Counterweight plates on a camera boom are threaded onto a rod that stops them from leaving the arm. Ten plates of 13 kg, each 36 mm thick with a 21 mm hole, fill most of the 380.2 mm between two 12 mm side plates, which have 20.5 mm holes in line. A slit collar with a 20 mm bore takes up the rest. The rod must slide in from one side when the crew changes weights, and be held at both outer faces by 30 mm washers for M10. At the track's buffer, gravity and braking together reach 14.5 m/s², which makes 1.9 kN if the rod alone carries the row. Each rig has two, so twelve a year.

This is a beam that people pull out by hand, so it should be plain, straight and hard to damage. I saw it from 20 mm round bar in S235 and zinc plate it, which leaves 0.5 mm of play in the side plates and 1 mm in the weights.

With 1.9 kN spread over 380 mm, the bending moment is 1,900 × 0.38 / 8 = 90 N m. In a 20 mm bar that is 115 MPa, about half of the steel's yield.

The rod is 403.2 mm long, 0.5 mm short of each outer face. The washers therefore close on the side plates before they touch the rod, and the rod can't rattle endwise. Each end has an M10 thread, 20 mm deep, so nothing wider than the bar has to pass the holes.

The model, in FreeCAD:

```python
"""Weight rod."""

import FreeCAD as App
import Part
from FreeCAD import Vector

Z = Vector(0, 0, 1)
SIDES = (1, -1)
PITCH = {3: 0.5, 4: 0.7, 5: 0.8, 6: 1, 8: 1.25, 10: 1.5, 12: 1.75, 16: 2, 24: 3}  # ISO 261 coarse
PAD = 12


def drill(shape, places, d, depth):
    for point, normal in places:
        shape = shape.cut(Part.makeCylinder(d / 2, depth, point, -normal))
    return shape


def tap_blind(shape, places, m, depth):
    """The thread at its major diameter, and the core hole three pitches deeper."""
    shape = drill(shape, places, m - PITCH[m], depth + 3 * PITCH[m])
    return drill(shape, places, m, depth)


TAIL_IN = 190.1
WEIGHT_ROD = 20

rod = Part.makeCylinder(WEIGHT_ROD / 2, 2 * (TAIL_IN + PAD) - 1, Vector(0, 0, -TAIL_IN - PAD + 0.5))
rod = tap_blind(rod, [(Vector(0, 0, s * (TAIL_IN + PAD - 0.5)), Z * s) for s in SIDES], 10, 20)

result = rod
Part.show(result)
```
